This piece closes the front of an electric cylinder, guides its rod and carries the whole cylinder on the buyer's machine. Datum: the barrel's front end face and the rod axis.

- Machine: four M6 screws at 70 x 35 mm, 40 mm recess 2 deep; 100 mm of width is free.
- Barrel: 50 mm square, 40 mm bore, with an end gasket 43 x 48 x 1.5 mm.
- Four M5 tie rods on a 40 mm square; their 3.5 x 3 mm dog points stand 11 mm ahead of the datum.
- Dowel: 2.5 mm at (21.8, 14.8), 4 mm deep.
- From front to back, round a 25 mm rod: seal 33 x 5, bush 34.97 x 15 with 0.3 mm chamfers on its outer edges, buffer 35.9 x 3 with a 36.9 x 0.7 barb at its front.
- The piston stops on the buffer 10.5 mm behind the datum.
- Thrust 1,500 N, stall 4,070 N, both ways.
- 400 a year.

Counting forward from the piston's stop, the buffer, bush and a 5.5 mm seal space end 13 mm ahead of the barrel. That sets the plate's thickness. I mill it from 6061-T6, 90 x 51 mm, and cut the spigot and bush seat in one setting so that the rod runs true to the barrel.

The spigot reaches 9 mm into the bore. Its wall round the bush is only 2.5 mm, which suits a bonded bush better than a pressed one. At a stall the buffer pushes the bush onto a 41 mm² shoulder, at 99 MPa.

The tie-rod holes are tapped from behind with flat floors, leaving 2 mm of metal and a clear mounting face. In a stall the 15 mm lever from tie rods to mounting screws bends the plate to about 70 MPa beside the bore. The gasket groove is 1.25 mm deep and squeezes the gasket by a sixth. The boss is 1.5 mm high and 39.9 mm wide, +0/-0.1 mm, which leaves 0.1 to 0.2 mm in the machine's 40 mm recess. At a full 40 mm it would have no clearance and might not enter.

CAD program (CadQuery, mm):

```python
"""Front flange.

z = 0 is the plate's front face and z points to the rear, so the barrel's end face is at z = 13.
y is up, and x points right as seen from behind.
"""

import math
import cadquery as cq

LEAD_IN = 0.5  # chamfer on the boss, the spigot and the plate's rear edge
EDGE_BREAK = 0.3
EDGE_R = 1  # rounded outside edges
FIT = 0.04  # clearance of a spigot, taken off its diameter
DRILL_POINT = 140
PITCH = {3: 0.5, 4: 0.7, 5: 0.8}  # ISO coarse threads
BORE = 40  # the barrel's bore, which centres the flange
SPIGOT_D = BORE - FIT
GASKET_GROOVE_D, GASKET_GROOVE_BORE, GASKET_GROOVE_DEPTH = 48.2, 40.4, 1.25  # squeezes it by a sixth and lets it spread inward, with metal on metal outside it
TIE_M = 5
TIE_SPAN = 40
DOWEL_SEAT_D = 2.48
DOWEL_HOLE_DEPTH = 5
BARREL_DOWEL = (21.8, 14.8)
FLANGE_W, FLANGE_H, FLANGE_T, FLANGE_R = 90, 51, 13, 8
MOUNT_D, MOUNT_SPAN = 7, (70, 35)  # for four M6 mounting screws
BOSS_D, BOSS_H = 39.9, 1.5  # diameter +0/-0.1, to enter the machine's 40 mm recess
FLANGE_SPIGOT_L = 9
TIE_THREAD, TIE_DRILL = 9.8, 11  # flat-bottomed; 8.2 of full thread for the 8 that a tie rod has in it
ROD_EXIT_D = 25.6
ROD_SEAL_D = 33
ROD_SEAL_ROOM = 5.5
BUSH_D = 35
BUFFER_D = 36
BUFFER_SEAT = 1.5
BARB_D, BARB_W = 37, 0.8  # groove at the floor of a buffer's recess, which its barb snaps into


def corners(width, height):
    return [(sx * width / 2, sy * height / 2) for sx, sy in ((1, 1), (-1, 1), (-1, -1), (1, -1))]


TIE_HOLES = corners(TIE_SPAN, TIE_SPAN)
MOUNT_HOLES = corners(*MOUNT_SPAN)


def bore_line(d, z0, z1, front=0.0, rear=0.0):
    """(diameter, z) points along a bore, with a chamfer at either end."""
    return [(d + 2 * front, z0)] * bool(front) + [(d, z0 + front), (d, z1 - rear)] + [(d + 2 * rear, z1)] * bool(rear)


def point_length(d):
    return d / 2 / math.tan(math.radians(DRILL_POINT / 2))


FLANGE_END = FLANGE_T + FLANGE_SPIGOT_L
FLANGE_BORE = [*bore_line(ROD_EXIT_D, -BOSS_H, 0, front=EDGE_BREAK), *bore_line(ROD_SEAL_D, 0, ROD_SEAL_ROOM, rear=EDGE_BREAK),
               *bore_line(BUSH_D, ROD_SEAL_ROOM, FLANGE_END - BUFFER_SEAT, rear=EDGE_BREAK), *bore_line(BUFFER_D, FLANGE_END - BUFFER_SEAT, FLANGE_END, rear=EDGE_BREAK)]

front_face = cq.Workplane(cq.Plane(origin=(0, 0, 0), xDir=(1, 0, 0), normal=(0, 0, -1)))
rear_face = cq.Workplane("XY", origin=(0, 0, FLANGE_T))

plate = (
    cq.Workplane("XY")
    .rect(FLANGE_W, FLANGE_H)
    .extrude(FLANGE_T)
    .edges("|Z")
    .fillet(FLANGE_R)
    .faces("<Z")
    .edges()
    .fillet(EDGE_R)
    .faces(">Z")
    .edges()
    .chamfer(LEAD_IN)
)
boss = cq.Workplane("XY").circle(BOSS_D / 2).extrude(-BOSS_H).faces("<Z").edges().chamfer(LEAD_IN)
spigot = (
    cq.Workplane("XY", origin=(0, 0, FLANGE_T))
    .circle(SPIGOT_D / 2)
    .extrude(FLANGE_SPIGOT_L)
    .faces(">Z")
    .edges()
    .chamfer(LEAD_IN)
)

gasket_groove = (
    cq.Workplane("XY", origin=(0, 0, FLANGE_T))
    .circle(GASKET_GROOVE_D / 2)
    .circle(GASKET_GROOVE_BORE / 2)
    .extrude(-GASKET_GROOVE_DEPTH)
)
bore = (
    cq.Workplane("XZ")
    .polyline([(0, -BOSS_H), *[(d / 2, z) for d, z in FLANGE_BORE], (0, FLANGE_END)])
    .close()
    .revolve(360, (0, 0, 0), (0, 1, 0))
)
floor = FLANGE_END - BUFFER_SEAT
barb_groove = cq.Workplane("XY", origin=(0, 0, floor)).circle(BARB_D / 2).extrude(BARB_W)

flange = plate.union(boss).union(spigot).cut(gasket_groove).cut(bore).cut(barb_groove)

# mounting holes
flange = (
    flange.copyWorkplane(front_face)
    .pushPoints(MOUNT_HOLES)
    .cskHole(MOUNT_D, MOUNT_D + 2 * EDGE_BREAK, 90)
)

# tapped holes for the tie rods
flange = (
    flange.copyWorkplane(rear_face)
    .pushPoints(TIE_HOLES)
    .hole(TIE_M - PITCH[TIE_M], TIE_DRILL)
    .copyWorkplane(rear_face)
    .pushPoints(TIE_HOLES)
    .cskHole(TIE_M, TIE_M + 2 * EDGE_BREAK, 90, TIE_THREAD)
)

# dowel hole, with its drill point
drill_point = cq.Solid.makeCone(
    DOWEL_SEAT_D / 2,
    0,
    point_length(DOWEL_SEAT_D),
    pnt=cq.Vector(*BARREL_DOWEL, FLANGE_T - DOWEL_HOLE_DEPTH),
    dir=cq.Vector(0, 0, -1),
)
flange = (
    flange.copyWorkplane(rear_face)
    .pushPoints([BARREL_DOWEL])
    .cskHole(DOWEL_SEAT_D, DOWEL_SEAT_D + 2 * EDGE_BREAK, 90, DOWEL_HOLE_DEPTH)
    .cut(cq.Workplane(obj=drill_point))
)

result = flange
```
